This part carries the hand-turned wrist of a prosthetic hand on a forearm socket, whose flat end face is 4 mm thick, 55 mm across, has a 42 mm opening and can be reached from inside. From that face and the turn axis: the wrist's 33.1 mm spigot stands in the opening, with an O-ring 34 mm outside rubbing 1.2 mm below the face; its 38 mm ring must run 2 mm above the face; and a 36.8 mm disc, 4.25 to 6.15 mm below, has a 24 degree tab to 20.7 mm radius that must stop after 92 degrees each way. A radial locking plunger, 135 degrees clockwise from the tab's middle place and 4.3 mm up, has a 6 mm body from 19.25 to 30.25 mm radius and takes 340 N sideways about 1.2 mm inside that body's inner end; the wearer must be able to read the turn, the hand's base dips to 12 mm above the face's edge, and 60 are needed a year.

Bearing rib, plunger seat and turn stops all belong in one ring, and at 60 a year a mould wouldn't pay, so it is powder-printed in PA12. The body is 51 mm across and 11 mm tall, under the hand's dipping base. A skirt of 41.4 mm centres it in the opening, and its 33.6 mm bore squeezes the O-ring for friction.

The ring runs on a rib 2 mm up. Below the skirt, a 152 degree arc is left standing, and the tab meets its ends at 92 degrees.

The plunger decides the boss. With the load 6.7 mm from the middle of an 11 mm seat, the edge pressure is 340 / (6 x 11) x (1 + 6 x 6.7 / 11) = 24 MPa, which the nylon bears. The boss is 10.4 mm across and cut flat at the socket's face; the seat is reamed. Three screws from inside the socket hold the collar, and 36 ticks show the turn.

The model, in FreeCAD:

```python
"""Collar."""

import math
import FreeCAD as App
import Part
from FreeCAD import Vector

DOME_MOUTH_R = 21  # radius of the socket's opening, which takes the skirt
COLLAR_D, COLLAR_H, COLLAR_LEDGE, COLLAR_RIM_D = 51, 11, 8.5, 46
COLLAR_SEAM = (6.7, 0.5, 0.3)  # height, width, depth
COLLAR_SCREW_R, COLLAR_SCREWS = 23.3, (30, 150, 270)
COLLAR_RIB, SKIRT_R, SKIRT_H = 2, DOME_MOUTH_R - 0.3, 4  # the rotor's index ring lies on the rib, and its keeper under the skirt
ROTOR_D = 38
SPIGOT_D = 33.1
INDEX_H = 4.6
TURN_RANGE = 92
TURN_PLAY = 0.25
TURN_LOCK = (135, COLLAR_RIB + INDEX_H / 2)
KEEPER_R = 18.4
KEEPER_T = 1.9
STOP_HALF = 12
TURN_PLUNGER = (6, 11, 2.55)
LEAD_IN = 0.3
Z = Vector(0, 0, 1)


def polar(r, angle, z=0):
    return Vector(r * math.cos(math.radians(angle)), r * math.sin(math.radians(angle)), z)


def eye(at, way, d, depth):
    """A bore with a lead-in."""
    bore = Part.makeCylinder(d / 2, depth, at, way)
    return bore.fuse(Part.makeCone(d / 2 + LEAD_IN, d / 2, LEAD_IN, at, way))


def spun(*points):
    """Revolves (radius, z) points about z, starting at the turn's plunger."""
    corners = [Vector(r, 0, z) for r, z in points]
    half = Part.Face(Part.makePolygon(corners + corners[:1]))
    return half.revolve(Vector(0, 0, 0), Z, 360).rotated(Vector(0, 0, 0), Z, TURN_LOCK[0])


room, ledge, rim = SPIGOT_D / 2 + TURN_PLAY, ROTOR_D / 2 + TURN_PLAY, COLLAR_RIM_D / 2
height, width, depth = COLLAR_SEAM
tab_h = KEEPER_T + TURN_PLAY
collar = spun((room, -SKIRT_H - tab_h), (SKIRT_R, -SKIRT_H - tab_h), (SKIRT_R, 0), (COLLAR_D / 2, 0),
              (COLLAR_D / 2, height - width / 2), (COLLAR_D / 2 - depth, height - width / 2),
              (COLLAR_D / 2 - depth, height + width / 2), (COLLAR_D / 2, height + width / 2),
              (COLLAR_D / 2, COLLAR_H - 0.6), (COLLAR_D / 2 - 0.6, COLLAR_H), (rim, COLLAR_H), (rim, COLLAR_LEDGE),
              (ledge, COLLAR_LEDGE), (ledge, COLLAR_RIB), (room + 0.4, COLLAR_RIB), (room, COLLAR_RIB - 0.9))

# the keeper's tab stops on the ends of this arc
start, end = TURN_RANGE + STOP_HALF - 90, 270 - TURN_RANGE - STOP_HALF
inner = KEEPER_R + 0.3
a, b = polar(inner, start, -SKIRT_H), polar(inner, end, -SKIRT_H)
c, d = polar(COLLAR_D, end, -SKIRT_H), polar(COLLAR_D, start, -SKIRT_H)
clear = Part.Wire([
    Part.Arc(a, polar(inner, 90, -SKIRT_H), b).toShape(),
    Part.LineSegment(b, c).toShape(),
    Part.Arc(c, polar(COLLAR_D, 270, -SKIRT_H), d).toShape(),
    Part.LineSegment(d, a).toShape(),
])
collar = collar.cut(Part.Face(clear).extrude(Z * -(tab_h + 1)))

(d, length, _), out = TURN_PLUNGER, polar(1, TURN_LOCK[0])
mouth = out * (ledge + length) + Z * TURN_LOCK[1]
# the boss for the turn's plunger
boss_r = (d + 4.4) / 2
foot = out * (ledge + length)
side = polar(math.sqrt(boss_r ** 2 - TURN_LOCK[1] ** 2), TURN_LOCK[0] + 90)
boss = Part.Face(Part.Wire([
    Part.Arc(foot + side, mouth + Z * boss_r, foot - side).toShape(),
    Part.LineSegment(foot - side, foot + side).toShape(),
])).extrude(out * -(ledge + length - rim - 0.5))
collar = collar.fuse(boss).removeSplitter()
collar = collar.cut(eye(mouth, out * -1, d - 0.05, length + 2))

# the wrist's turn is read by these ticks
tick = Part.makeBox(rim - ledge, 1, 0.8, Vector(ledge - 0.4, -0.5, COLLAR_LEDGE - 0.4))
collar = collar.cut([tick.rotated(Vector(0, 0, 0), Z, i * 10) for i in range(36)])

collar = collar.cut([Part.makeCylinder(1.7 / 2, 6.5, polar(COLLAR_SCREW_R, angle)) for angle in COLLAR_SCREWS])

result = collar
Part.show(result)
```
